Two cheeks clamp a small servo and turn with it, carrying an ultrasonic ranger. This is the right cheek; 10,000 a year. Datum: the servo's output axis, the plane midway between the cheeks, and the bracket's underside; x is forward.

The servo body runs from x -5.9 to 16.3 and is 11.8 mm wide. Its lugs, 32.2 mm long overall, lie between heights 5.8 and 8.3. Stalled, it twists with 0.18 N m.

Two 2 mm thread-forming screws come through the left cheek at x -9.3 and 19.7, height 3.3, and reach 6 mm past the middle plane. They must squeeze the servo.

The ranger's board, 45 x 20 mm, rests against the front at x 23, from height 0.5 to 20.5. A cable tie 1.8 mm wide holds it to this cheek.

Provide for a later tilt servo, its axis across the head at x 28, height 28: horn hub 7 mm, arm 5 mm wide, pointing back.

Squeezing the servo needs a gap that never closes. The cheek starts 0.2 mm off the middle plane, while its pocket is as deep as half the servo, so the screws pull on the servo and not on the bracket.

The pocket is 22.5 mm long. A stalled servo turns in it as a couple, about 180/15 = 12 N at each end, which ABS takes easily. A slot 2.8 mm high holds the lugs and so fixes the height.

The screws cut their thread in 1.68 mm holes. About 5.8 mm of thread engages, almost three diameters.

From a height of 6.6 mm upward the cheek stands further out, and above 13 mm only an arm 2.6 mm thick is left. Its window gives the cable tie a way round the arm. At the top an eye takes the later tilt horn in a recess 1.3 mm deep, half the arm.

Pocket, window, recesses and holes all open sideways, so the injection mould needs no slides. Coring behind the arm keeps the walls thin.

The model, in CadQuery:

```python
"""Right bracket. Its eye has the recess for a tilt servo's horn, which this kit leaves empty."""

import cadquery as cq

DRAFT = 0.6
SIDES = (1, -1)
SMALL_PILOT = 1.6
SERVO_L = 22.2
SERVO_W = 11.8
SERVO_BACK = 5.9
SERVO_LUGS = 32.2
SERVO_LUG_T = 2.5
SERVO_LUG_Z = 5.8
SERVO_MID = SERVO_L / 2 - SERVO_BACK
BRACKET_BACK, BRACKET_FRONT, BRACKET_HALF, BRACKET_LEDGE, BRACKET_H = -13, 23, 14.2, 6.6, 13
SKIRT_HALF, SKIRT_FLOOR, ARM_T, EYE_AT, EYE_R = 10.6, 8, 2.6, (28, 28), 4.7
ARM_OUTLINE = [(BRACKET_BACK, BRACKET_LEDGE), (BRACKET_FRONT, BRACKET_LEDGE), (BRACKET_FRONT, EYE_AT[1] - EYE_R), (EYE_AT[0], EYE_AT[1] - EYE_R),
               (EYE_AT[0], EYE_AT[1] + EYE_R), (13, EYE_AT[1] + EYE_R), (BRACKET_BACK, BRACKET_H)]
ARM_WINDOW = [(-1, 14.5), (17.7, 14.5), (17.7, 24), (11, 24)]
ARM_RIM, ARM_RECESS = 1.3, 0.4
CLAMP_GAP = 0.4  # between the cheeks, so that their screws squeeze the servo
BRACKET_SCREWS = [(SERVO_MID + s * 14.5, 3.3) for s in SIDES]


def beside(y):
    """A sketch plane beside the head, with x forward and y up."""
    return cq.Workplane("XZ", origin=(0, -y, 0))


length, middle = BRACKET_FRONT - BRACKET_BACK, (BRACKET_FRONT + BRACKET_BACK) / 2
arm_y = BRACKET_HALF - ARM_T

# The cheek of the head, open toward the servo at y = 0
skirt = cq.Sketch().rect(length - 0.4, BRACKET_LEDGE + 1).vertices().fillet(0.8)
half = (
    beside(SKIRT_HALF)
    .center(middle, (BRACKET_LEDGE + 1) / 2)
    .placeSketch(skirt)
    .extrude(-(SKIRT_HALF - CLAMP_GAP / 2), taper=DRAFT)
)
half = half.union(
    beside(arm_y)
    .center(middle, (BRACKET_LEDGE + BRACKET_H) / 2)
    .rect(length, BRACKET_H - BRACKET_LEDGE)
    .extrude(-(arm_y - CLAMP_GAP / 2), taper=DRAFT)
)

# The arm is a plate with the eye at its front corner, and a window that widens outward
plate = (
    beside(arm_y)
    .polyline([*ARM_OUTLINE[:2], (BRACKET_FRONT, EYE_AT[1] + EYE_R), *ARM_OUTLINE[5:]])
    .close()
    .extrude(ARM_T, taper=DRAFT)
)
eye = (
    beside(arm_y)
    .moveTo(BRACKET_FRONT - 3, EYE_AT[1] - EYE_R)
    .lineTo(EYE_AT[0], EYE_AT[1] - EYE_R)
    .threePointArc((EYE_AT[0] + EYE_R, EYE_AT[1]), (EYE_AT[0], EYE_AT[1] + EYE_R))
    .lineTo(BRACKET_FRONT - 3, EYE_AT[1] + EYE_R)
    .close()
    .extrude(ARM_T, taper=DRAFT)
)
window = cq.Sketch().polygon([*ARM_WINDOW, ARM_WINDOW[0]]).vertices().fillet(1)
arm = plate.union(eye).cut(beside(arm_y).placeSketch(window).extrude(ARM_T, taper=-DRAFT))
half = half.union(arm)

# The arm's face is sunk between a rim along its edge and one round the window
face = beside(BRACKET_HALF)
sunk = (
    face.polyline(ARM_OUTLINE).close().offset2D(-ARM_RIM).extrude(-ARM_RECESS)
    .cut(beside(BRACKET_HALF).polyline(ARM_WINDOW).close().offset2D(ARM_RIM).extrude(-ARM_RECESS))
    .cut(beside(BRACKET_HALF).center(middle, 0).rect(length, 2 * (ARM_WINDOW[0][1] + 1)).extrude(-ARM_RECESS))
    .cut(beside(BRACKET_HALF).center(*EYE_AT).circle(EYE_R).extrude(-ARM_RECESS))
)
half = half.cut(sunk)

# Outer recess with two ribs; on the left cheek the screw heads lie in it
rib_bottom = BRACKET_LEDGE - 2.5
end_width = (length - 2.4) / 2 - 7.5
recess_parts = [(middle, length - 2.4, rib_bottom - 1), (middle, 13, BRACKET_LEDGE - 2)]
recess_parts += [(middle + s * (7.5 + end_width / 2), end_width, BRACKET_LEDGE - 2) for s in SIDES]
for x, width, height in recess_parts:
    half = half.cut(
        beside(SKIRT_HALF)
        .center(x, 1 + height / 2)
        .rect(width, height)
        .extrude(-(SKIRT_HALF - SKIRT_FLOOR), taper=DRAFT)
    )

# Pocket for the servo, slots for its lugs, and the coring behind the arm
half = half.cut(
    beside(0)
    .center(SERVO_MID, BRACKET_H / 2)
    .rect(SERVO_L + 0.3, BRACKET_H + 2)
    .extrude(SERVO_W / 2, taper=DRAFT)
)
half = half.cut(
    beside(0)
    .center(SERVO_MID, SERVO_LUG_Z + SERVO_LUG_T / 2)
    .rect(SERVO_LUGS + 0.4, SERVO_LUG_T + 0.3)
    .extrude(SERVO_W / 2, taper=DRAFT)
)
half = half.cut(
    beside(0).center(middle, BRACKET_H - 2.5).rect(length - 3, 2.2).extrude(arm_y, taper=DRAFT)
)

# Recess for the horn, with the holes for its hub and screws
half = half.cut(
    beside(BRACKET_HALF).center(EYE_AT[0] - 6, EYE_AT[1]).slot2D(12 + 5, 5).extrude(-1.3)
)
half = half.cut(beside(BRACKET_HALF).center(*EYE_AT).circle(3.5).extrude(-1.3))
half = half.cut(
    beside(BRACKET_HALF).center(EYE_AT[0] - 1, EYE_AT[1]).slot2D(2 + 4.6, 4.6).extrude(-ARM_T)
)
half = half.cut(
    beside(BRACKET_HALF)
    .pushPoints([(EYE_AT[0] - x, EYE_AT[1]) for x in (8, 11)])
    .circle(0.7)
    .extrude(-ARM_T)
)
half = half.cut(
    beside(0).pushPoints(BRACKET_SCREWS).circle(SMALL_PILOT / 2 + 0.04).extrude(SKIRT_FLOOR, taper=DRAFT)
)

result = half
```
